- Closes the end of a frame beam and anchors the screw that tensions a rubber track.
- Datum: the screw's axis, which runs parallel to the beam; X toward the beam's outer side, Y up.
- Beam end: rectangular steel tube with 3 mm corners, from X 20 to 50 and Y −10 to 50.
- Screw: M8, turning freely, with a 16 mm washer under its head on the far side from the beam and a locknut on the near side.
- Load: 600 N, drawing the screw's head toward the beam.
- Keep above Y −20 for ground clearance.
- Open to mud and rain, which should not enter at this end of the tube.
- One at each side of the vehicle, 600 a year.

The screw lies 20 mm beside the tube, so one flat plate can do both jobs: a cover over the tube's end and an ear that reaches to the screw.

The ear bends at the tube's edge. It is 36 mm high there, and in 4.76 mm plate that gives 600 N x 20 mm / 136 mm³ = 88 MPa, well below the 235 MPa yield of S235. From that root it tapers to 20 mm at its tip, 12 mm beyond the screw, which still supports the whole washer.

The screw's hole is 9 mm, so the screw turns freely. The outline follows the tube's outside with the same 3 mm corners, and the bottom edge runs straight on from the tube to the ear.

It is laser-cut and welded on. Turned over, the same piece fits the other side.

The part in FreeCAD (millimetres):

```python
"""End cap. Closes the beam's end. The jack screw, at the origin, bears on its ear; X points outward and Y up."""

import FreeCAD as App
import Part
from FreeCAD import Vector

PLATE = 4.76
M8_HOLE = 9
BAND_IN = 10
CLEAT_H = 19
IDLER_D = 150
IDLER_R = IDLER_D / 2 + BAND_IN
IDLER_Z = IDLER_R + CLEAT_H
BAY_HALF = 140
BEAM_W = 30
BEAM_H = 60
TUBE_R = 3
FLOOR_Z = 65
BEAM_OUT = BAY_HALF + BEAM_W
BEAM_TOP = FLOOR_Z + BEAM_H
LINER_PROUD = 3
LINER_IN = BAY_HALF - LINER_PROUD
JACK_BELOW = 29
JACK_INSIDE = 17
EAR_BEYOND = 12
EAR_ROOT = 36
JACK_X, JACK_Z = LINER_IN - JACK_INSIDE, IDLER_Z - JACK_BELOW

inner, outer, low, top = BAY_HALF - JACK_X, BEAM_OUT - JACK_X, FLOOR_Z - JACK_Z, BEAM_TOP - JACK_Z
points = [(-EAR_BEYOND, low), (outer, low), (outer, top), (inner, top), (inner, low + EAR_ROOT), (-EAR_BEYOND, -low)]
outline = Part.makePolygon([Vector(x, y, 0) for x, y in points + points[:1]])
cap = Part.Face(outline).extrude(Vector(0, 0, PLATE))
cap = cap.makeFillet(TUBE_R, [e for e in cap.Edges if e.BoundBox.ZLength > PLATE / 2])
cap = cap.cut(Part.makeCylinder(M8_HOLE / 2, PLATE))

result = cap
Part.show(result)
```
